One flat part must place the whole drive of a reel on the outer face of its frame ring, inside a cover of 57.4 mm bore, 40,000 times a year and in damp air. From the spool's axis (rearward, up) it holds an 8 mm pinion bush at 0, 0 and post tails of 3 mm at −15.2, 0, of 2.5 mm at 8.5, ±12 and of 1.8 mm at 0, 13.4 and 14.3, 5.5; gear forces press the first post and the bush opposite ways, with about 280 and 180 N. It fits over three 5 mm beads, 0.4 mm high, at a 24.5 mm radius and 123, 224 and 320 degrees (from rearward, through up), clears two staked heads of 5.8 x 3.3 mm at ±6, −24.8, and lets a thumb bar's pin pass that fills 23 to 25 mm rearward and sweeps from 1.5 mm above to 8.5 mm below. The bar's tongue, just as thick, sweeps from 9 mm above to 10 mm below, but ends in the ring, 0.1 mm short of the plate.

What counts here is the distance between holes, and a stamped blank gives all of them from one tool. The plate is 1 mm brass C260, nickel-plated against the damp. The worst force presses on the edge of the drive post's hole with 280 / (3 x 1) = 93 MPa, which the brass bears.

At 57.3 mm across, the disc goes into the cover with 0.05 mm all round. It centres the cover only through the posts at 8.5, ±12, whose 2.96 mm ends fit 3 mm holes there with 0.02 mm all round. Three 5.1 mm holes drop over the pillars' beads and so line the drive up with the spool; outside them 1.6 mm of web remains, more than the sheet's thickness.

For the staked heads there are two notches 6.4 mm wide, open at the edge. The pin's slot is 2.3 x 19 mm, as long as the tongue's sweep, so that the tongue's end can't rub on the plate. The post holes are cut to the size of the tails, without play, so that riveting can't shift the posts.

The part in CadQuery (millimetres):

```python
"""Mechanism plate."""

from math import cos, radians, sin
import cadquery as cq

PILLAR_R, PILLAR_ANGLES = 24.5, (123, 224, 320)
PILLAR_D = 5
CROSS_T = 2.5
CROSS_V = -26
TAB_W = 5
TAB_U = 6
TAB_HEAD = 0.8
BAR_U = 23
TONGUE_L = 12
TONGUE_T = 2
TONGUE_V = 3
STROKE = 7
COVER_D = 59.4
COVER_T = 1
PLATE_T = 1
MODULE = 0.4
GEAR_Z = 64
PINION_Z = 12
DRIVE_U = -MODULE * (GEAR_Z + PINION_Z) / 2
POST_D = 3
EYELET_D = 8
YOKE_U = 8.5
YOKE_V = 12
YOKE_TAIL = 2.5
TRIP_POST_TAIL = 1.8
TRIP_POSTS = ((0, 13.4), (14.3, 5.5))


def polar(r, angle):
    return r * cos(radians(angle)), r * sin(radians(angle))


PILLARS = [polar(PILLAR_R, a) for a in PILLAR_ANGLES]
YOKE_POSTS = [(YOKE_U, YOKE_V), (YOKE_U, -YOKE_V)]

bar_slot = (
    cq.Workplane("XY")
    .center(BAR_U + TONGUE_T / 2, TONGUE_V - STROKE / 2)
    .rect(TONGUE_T + 0.3, TONGUE_L + STROKE)
    .extrude(PLATE_T)
    .edges("|Z")
    .fillet(0.1)
)

# notches for the two staked heads
notches = (
    cq.Workplane("XY")
    .pushPoints([(-TAB_U, CROSS_V), (TAB_U, CROSS_V)])
    .rect(TAB_W + TAB_HEAD + 0.6, 2 * CROSS_T + TAB_HEAD + 0.6)
    .extrude(PLATE_T)
    .edges("|Z")
    .fillet(0.5)
)

result = (
    cq.Workplane("XY")
    .circle(COVER_D / 2 - COVER_T - 0.05)
    .circle(EYELET_D / 2)
    .extrude(PLATE_T)
    .faces(">Z")
    .workplane(origin=(0, 0, 0))
    .pushPoints(PILLARS)
    .hole(PILLAR_D + 0.1)
    .pushPoints([(DRIVE_U, 0)])
    .hole(POST_D)
    .pushPoints(YOKE_POSTS)
    .hole(YOKE_TAIL)
    .pushPoints(TRIP_POSTS)
    .hole(TRIP_POST_TAIL)
    .cut(notches)
    .cut(bar_slot)
)
```
